Hydraulic hoses and cables follow a truck's fork carriage up the mast over two pulleys, one on each side. Both pulleys are to be the same piece.

Axial positions are from the truck's middle.

- The right one guides two 14 mm hoses at 129 and 149; the left, two 8 mm cables at the same distances.
- The hoses' middle line must bend at a radius of 83; 75 is the least allowed inside the bend.
- The pulley turns on a fixed steel pin of 25 mm.
- A steel cheek stands at 116 on one side, a shim and spacer at 162.3 on the other.
- The mast's crosshead passes 93 above the pin's centre.
- Load: the lines' own weight, under 100 N. Speed: about 8 turns a minute.
- Nobody should have to grease it. 600 a year.

At under 100 N and 8 turns a minute a rolling bearing would be wasted. Acetal runs directly on the steel pin, through a plain 25.1 bore, and is also kind to the hoses' covers. The piece is turned from rod.

The bend radius sets the rest. A hose of 14 mm with its middle at 83 needs a tread radius of 75.75, just over the 75 allowed. Each groove is 16 wide, 1 mm more than the hose on either side, and 4 mm of material stands between the two.

The rims end at a radius of 83, halfway up the hose. That is enough, because only 10 mm remains to the crosshead and a 14 mm hose cannot climb out. The 8 mm cables do not have that safeguard and depend on being kept taut.

A width of 45.7 fills the space to the cheek and shim with 0.3 mm at each end.

The part in CadQuery (millimetres):

```python
"""Hose pulley. The crosshead lies so close over it that no hose can leave its groove."""

import cadquery as cq

HOSE_D = 14
HOSE_BEND = 83
PIN_D = 25
LUG_T = 20
SHIMS = {25: (35, 2), 30: (42, 2.5)}  # DIN 988, outside and thickness; each pack is picked from none to twice this, to suit the weldment as painted
CHAIN_X = 180
HOSE_XS = (129, 149)
PULLEY_CHEEK_X = 96

PULLEY_BEARING = (25, 62, 25.4)
SPACER_W = 3
HOSE_PULLEY_X0, HOSE_PULLEY_X1 = PULLEY_CHEEK_X + LUG_T + 0.3, CHAIN_X - PULLEY_BEARING[2] / 2 - SPACER_W - SHIMS[PIN_D][1] - 0.3

tread, w = HOSE_BEND - HOSE_D / 2 - 0.25, HOSE_D / 2 + 1
pulley = (
    cq.Workplane("XY", origin=(0, 0, HOSE_PULLEY_X0))
    .circle(HOSE_BEND)
    .circle((PIN_D + 0.1) / 2)
    .extrude(HOSE_PULLEY_X1 - HOSE_PULLEY_X0)
)
for x in HOSE_XS:
    groove = cq.Workplane("XY", origin=(0, 0, x - w)).circle(HOSE_BEND + 1).circle(tread).extrude(2 * w)
    pulley = pulley.cut(groove)

result = pulley
```
